In a drone's propeller motor the magnets turn outside the windings. This part joins magnet ring, shaft and propeller. Heights are from the top of the upper bearing.

- Magnet ring: 68 mm bore, 72 outside, top face at 3.
- Shaft: 8.05 mm, with a 10 mm head 1.8 mm thick whose underside is at 9. Lift pulls up on that head.
- Bearing inner ring: 11.5 mm outside, to be clamped from above at 0.
- Propeller: seats at 11 on four M3 screws on a 20 mm circle. The shaft's head must not touch it.
- Coils reach up to 2.5, between radii 22 and 30.
- 85 N of lift and 2.4 N m at 5,500 rpm.
- Warm air must escape from the windings.
- Outdoor use; 1,200 a year.

At 5,500 rpm the magnet ring must run true to the shaft, so I turn the bore and the ring's spigot in one chucking, from 6061-T6. The spigot is 67.95 mm and 2 mm deep, leaving a thin glue film in the 68 mm ring.

The shaft presses into an 8.02 mm bore, 0.03 mm tight. Its head sits in a pocket 2 mm deep, below the propeller's seat, and takes the lift. An 11 mm boss reaches down to clamp the bearing's inner ring.

The propeller screws go into a hub 27 mm wide and 8 mm thick, so drive torque never passes through the press fit. Outside the hub the top is 2.5 mm thick and clears the coils.

Twelve windows milled through the rim let air out. Between them stand 4 mm spokes, each carrying only 2.4 / (12 × 0.0325) = 6 N of drive.

The model, in CadQuery:

```python
"""Motor bell, propeller side up. z = 0 is the motor's foot, 27 below the top of the upper bearing."""

import math
import cadquery as cq

M3 = 3
MOTOR_D = 72
MOTOR_H = 38
BASE_STEPS = [(68, 3), (44, 8), (29, 11), (26, 27)]  # diameters and heights of the fixed motor base under the bell; the last height, 27, is also the top of the upper bearing
YOKE_BORE = 68
BELL_Z = 30
SPIGOT_H = 2
SPIGOT_CHAMFER = 0.3
GLUE_PLAY = 0.05
BELL_BORE, BELL_T, BELL_TOP_D, BELL_RIM_Z, BELL_HUB_D, BELL_BOSS_D = 65, 2.5, 66, 34, 27, 11
BELL_WINDOWS, BELL_WINDOW_R, BELL_WINDOW_Z, SPOKE_W, BELL_CORNER_R = 12, 31, 32.5, 4, 3
SHAFT_HOLE = 8.02
SHAFT_CHAMFER = 0.3
SHAFT_HEAD_H = 2
HEAD_POCKET_D = 10.5
PROP_PCD = 20


def turned(point, angle):
    """A point of a plane turned about the origin."""
    c, s = math.cos(math.radians(angle)), math.sin(math.radians(angle))
    return point[0] * c - point[1] * s, point[0] * s + point[1] * c


def circle_of(count, diameter, start=45):
    return [turned((diameter / 2, 0), start + 360 * k / count) for k in range(count)]


BASE_H = BASE_STEPS[-1][1]
PROP_SCREWS = circle_of(4, PROP_PCD)


def bell_window():
    """One of the windows between the spokes of the bell's rim, on the +x side."""
    half = 180 / BELL_WINDOWS
    apex = SPOKE_W / 2 / math.sin(math.radians(half))
    reach = turned((MOTOR_D / 2 - 3, 0), half)
    plane = cq.Workplane("XY", origin=(0, 0, BELL_WINDOW_Z))
    return (
        plane.polyline([(apex, 0), (apex + reach[0], -reach[1]), (apex + reach[0], reach[1])])
        .close()
        .extrude(MOTOR_H)
        .cut(cq.Workplane("XY", origin=(0, 0, BELL_WINDOW_Z)).circle(BELL_WINDOW_R).extrude(MOTOR_H))
        .edges("|Z")
        .edges("<X")
        .fillet(BELL_CORNER_R)
    )


rim, spigot, under = MOTOR_D / 2, (YOKE_BORE - GLUE_PLAY) / 2, MOTOR_H - BELL_T
bell = (
    cq.Workplane("XZ")
    .polyline([
        (0, BASE_H), (BELL_BOSS_D / 2, BASE_H), (BELL_BOSS_D / 2, BELL_Z), (BELL_HUB_D / 2, BELL_Z), (BELL_HUB_D / 2, under), (BELL_BORE / 2, under),
        (BELL_BORE / 2, BELL_Z - SPIGOT_H), (spigot - SPIGOT_CHAMFER, BELL_Z - SPIGOT_H), (spigot, BELL_Z - SPIGOT_H + SPIGOT_CHAMFER), (spigot, BELL_Z), (rim, BELL_Z), (rim, BELL_RIM_Z),
        (BELL_TOP_D / 2, MOTOR_H), (0, MOTOR_H),
    ])
    .close()
    .revolve(360, (0, 0, 0), (0, 1, 0))
    .copyWorkplane(cq.Workplane("XY", origin=(0, 0, MOTOR_H)))
    .pushPoints([(0, 0)])
    .hole(HEAD_POCKET_D, SHAFT_HEAD_H)
    .copyWorkplane(cq.Workplane("XY", origin=(0, 0, MOTOR_H - SHAFT_HEAD_H)))
    .pushPoints([(0, 0)])
    .cskHole(SHAFT_HOLE, SHAFT_HOLE + 2 * SHAFT_CHAMFER, 90)
    .copyWorkplane(cq.Workplane("XY", origin=(0, 0, MOTOR_H)))
    .pushPoints(PROP_SCREWS)
    .hole(M3)
)

window = bell_window()
for k in range(BELL_WINDOWS):
    bell = bell.cut(window.rotate((0, 0, 0), (0, 0, 1), 360 * k / BELL_WINDOWS))

result = bell
```
